On top of a robot vacuum cleaner, this piece shows the state of four lamps that shine up around the start button, carries their light forward as a stripe, and keeps the button from falling out. Measured from the button's axis, it fills an opening in a 2 mm thick cover disc: a circle of 25.8 mm joined by a slot 3.2 mm wide that ends 62.1 mm ahead. It lies on a 2.5 mm deck with a 23.6 mm hole for the button, a 2.1 mm locating hole 16.5 mm ahead and a 2.1 x 2.8 mm slot, long fore and aft, 56.5 mm ahead; the button has a 20.6 mm cap and a 23 mm flange below the ring, with a flat 0.7 mm deep on one side, and is pushed up with under 2 N. We need 30,000 a year for dry rooms.

The piece must pass light and hold a button, so I mould it in translucent polycarbonate, which is also tough enough for feet and parcels. Ring and stripe are one flat piece, 2 mm thick, flush with the cover disc. Its outline is 0.1 mm smaller than the opening all round: 25.6 mm across, with a stripe 3 mm wide.

The hole is 21 mm. That leaves 0.2 mm round the button's cap and covers its 23 mm flange by 1 mm all round, save for 0.3 mm at the flat, which traps it. Outside, the ring rests on 1 mm of deck round the button's hole.

Two pegs, 2 mm thick and 2 mm long, place it while its adhesive is fitted. They stay within the 2.5 mm deck. The near one fits the round hole and sets the position; the far one only sets the direction, since its slot takes up differences in shrinkage along the stripe.

CAD program (build123d, mm):

```python
"""Light ring. The light guide round the button; it also keeps the button in.

x points right, y forward, z up. The origin lies on the robot's axis at the floor: the button's axis stands at y = 89.5, the deck's top at z = 76.
"""

import math
from build123d import *

DRAFT = 0.6
LEAD_IN = 0.3  # at the tip of a peg
Z_TOP = 78
Z_DECK = 76
BUTTON_Y, BUTTON_D, RING_D, STRIPE_W, STRIPE_END = 89.5, 20.6, 25.6, 3, 151.5
RING_PEGS = [(0, 106), (0, 146)]
CUT = Mode.SUBTRACT


def flat(points):
    """A polygon; a third number rounds that corner."""
    clockwise = sum(a[0] * b[1] - a[1] * b[0] for a, b in zip(points, points[1:] + points[:1])) < 0
    face = Face(Wire.make_polygon([p[:2] for p in (points[::-1] if clockwise else points)]))
    for x, y, r in (p for p in points if len(p) > 2 and p[2]):
        face = face.fillet_2d(r, [face.vertices().sort_by_distance((x, y, 0))[0]])
    return face


def rect(x0, x1, y0, y1, r=0):
    return flat([(x0, y0, r), (x1, y0, r), (x1, y1, r), (x0, y1, r)])


def disc(d, at=(0, 0)):
    return Face(Wire.make_circle(d / 2, Plane((*at, 0))))


def merged(*faces):
    return faces[0].fuse(*faces[1:]).clean().face()


def prism(face, z0, z1, draft=DRAFT):
    """The sketch extruded from z0 to z1; it narrows on the way, or widens with a negative draft."""
    solid = Solid.extrude(Pos(0, 0, z0) * face, (0, 0, z1 - z0))
    if not draft:
        return solid
    walls = [f for f in solid.faces() if abs(f.normal_at().Z) < 0.5]
    return solid.draft(walls, Plane((0, 0, z0), z_dir=(0, 0, z1 - z0)), draft)


def post(at, d, z0, z1, draft=DRAFT):
    return prism(disc(d, at[:2]), z0, z1, draft)


def bore(at, d, z0, z1):
    return post(at, d, z0, z1, 0)


def peg(at, d, root, tip):
    """A moulded dowel with a lead-in at its tip."""
    return turned([(0, root), (d / 2, root), (d / 2, tip - math.copysign(LEAD_IN, tip - root)), (d / 2 - LEAD_IN, tip), (0, tip)], at)


def turned(profile, at=(0, 0)):
    """A profile of (r, z) revolved about an upright axis; the seam lies to the rear."""
    return Pos(*at) * Rot(0, 0, -90) * Solid.revolve(Plane.XZ * flat(profile), 360, Axis.Z)


def ring_outline(play=0):
    return merged(disc(RING_D + 2 * play, (0, BUTTON_Y)), rect(-STRIPE_W / 2 - play, STRIPE_W / 2 + play, BUTTON_Y, STRIPE_END + play))


with BuildPart() as ring:
    extrude(Pos(0, 0, Z_DECK) * ring_outline(), Z_TOP - Z_DECK, dir=(0, 0, 1))
    add(bore((0, BUTTON_Y), BUTTON_D + 0.4, Z_DECK, Z_TOP), mode=CUT)
    add([peg(p, 2, Z_DECK, Z_DECK - 2) for p in RING_PEGS])  # these place it on the deck

result = ring.part
```
